Needed: the middle compound gear in each wheel drive of a floor robot, 120,000 a year. z runs along its pin, from the gearcase's inner face.
- It turns on a fixed 2 mm steel pin, between thrust faces at z = 3.0 and 13.7.
- Driven by an acetal pinion: module 0.6, 12 teeth, shifted +0.3, teeth from z = 6.7 to 13.5, 18.6 mm away. Below it, on the same axis, a disc of radius 12.4 fills z = 3.2 to 6.7.
- Drives an acetal wheel: module 0.8, 42 teeth, shifted -0.3, teeth from z = 3.2 to 8.8, 21.6 mm away. That wheel's hub, radius 4.8, goes on to z = 11.4.
- All teeth have a 20 degree pressure angle.
- The driven wheel takes up to 0.5 N m when the robot climbs a sill; in normal running this gear turns at about 310 rpm.
- Greased once, for life, and quiet.

The centre distances settle the teeth: 50 of module 0.6 on the large row and 12 of module 0.8 on the small one. Twelve teeth would be undercut at the root, so the small row is shifted out by 0.3, to match its partner.

At the peak the small row carries 0.5 / 3.5 = 0.143 N m, or 30 N at its 4.8 mm radius. Over 5.6 mm of shared width that bends the teeth with about 22 MPa, which nylon bears. PA6 also runs quietly against the acetal of both partners, and wears less than like on like. Both rows are moulded in one piece, so they cannot slip on each other.

The large row lies at z = 9.5 to 13.5, clear of the driven wheel's teeth. The small row fills the space below it and passes the neighbouring disc by 0.4 mm. A 2 mm deep recess in the large disc evens out the wall. The bore has 0.12 mm of play on the pin, and 0.4 mm is left endwise.

The model, in CadQuery:

```python
"""Second gear."""

import math
import cadquery as cq

PINION_TEETH, SHIFT, BACKLASH = 12, 0.3, 0.06  # pinions are shifted out and wheels in
STAGES = (0.5, 48), (0.6, 50), (0.8, 42)  # module and teeth of each stage's wheel: 58.3 to 1
PLANE_A = 3.2
PLANE_B = 9.5
GEAR_END = 13.5
PIN_D = 2


def polar(r, degrees):
    return r * math.cos(math.radians(degrees)), r * math.sin(math.radians(degrees))


def turned(*profile):
    """A profile of (radius, height) revolved about the z axis."""
    return cq.Workplane("XZ").polyline(profile).close().revolve(360, (0, 0, 0), (0, 1, 0))


def bore(d, mouth, floor, lead=0.3):
    """A plain hole with a lead-in at its mouth."""
    return turned((0, mouth), (d / 2 + lead, mouth), (d / 2, mouth + math.copysign(lead, floor - mouth)), (d / 2, floor), (0, floor))


def gear_outline(module, teeth, shift, plane_z):
    """Involute teeth of 20 degrees, one of them on +x."""
    pitch, pressure = module * teeth / 2, math.radians(20)
    base, tip, root = pitch * math.cos(pressure), pitch + module * (1 + shift), pitch - module * (1.25 - shift)
    involute = lambda a: math.tan(a) - a
    half = lambda r: math.degrees((math.pi / 2 + 2 * shift * math.tan(pressure) - BACKLASH / module) / teeth + involute(pressure) - involute(math.acos(min(base / r, 1))))
    foot = max(base, root + 0.1)
    middle = (foot + tip) / 2
    outline = cq.Workplane("XY", origin=(0, 0, plane_z)).moveTo(*polar(root, -half(foot)))
    for k in range(teeth):
        a = 360 * k / teeth
        outline = (
            outline.lineTo(*polar(foot, a - half(foot)))
            .threePointArc(polar(middle, a - half(middle)), polar(tip, a - half(tip)))
            .lineTo(*polar(tip, a + half(tip)))
            .threePointArc(polar(middle, a + half(middle)), polar(foot, a + half(foot)))
            .lineTo(*polar(root, a + half(foot)))
            .lineTo(*polar(root, a + 360 / teeth - half(foot)))
        )
    return outline.close()


def web(inner, outer, face, floor):
    """Cores a gear's disc out between hub and rim."""
    return turned((inner, face), (inner + 0.1, floor), (outer - 0.1, floor), (outer, face))


wheel = gear_outline(*STAGES[1], -SHIFT, PLANE_B).extrude(GEAR_END - PLANE_B)
pinion = gear_outline(STAGES[2][0], PINION_TEETH, SHIFT, PLANE_A).extrude(PLANE_B - PLANE_A)

result = (
    wheel.union(pinion)
    .cut(web(3, 12.2, GEAR_END, GEAR_END - 2))
    .cut(bore(PIN_D + 0.12, PLANE_A, GEAR_END, lead=0.2))
)
```
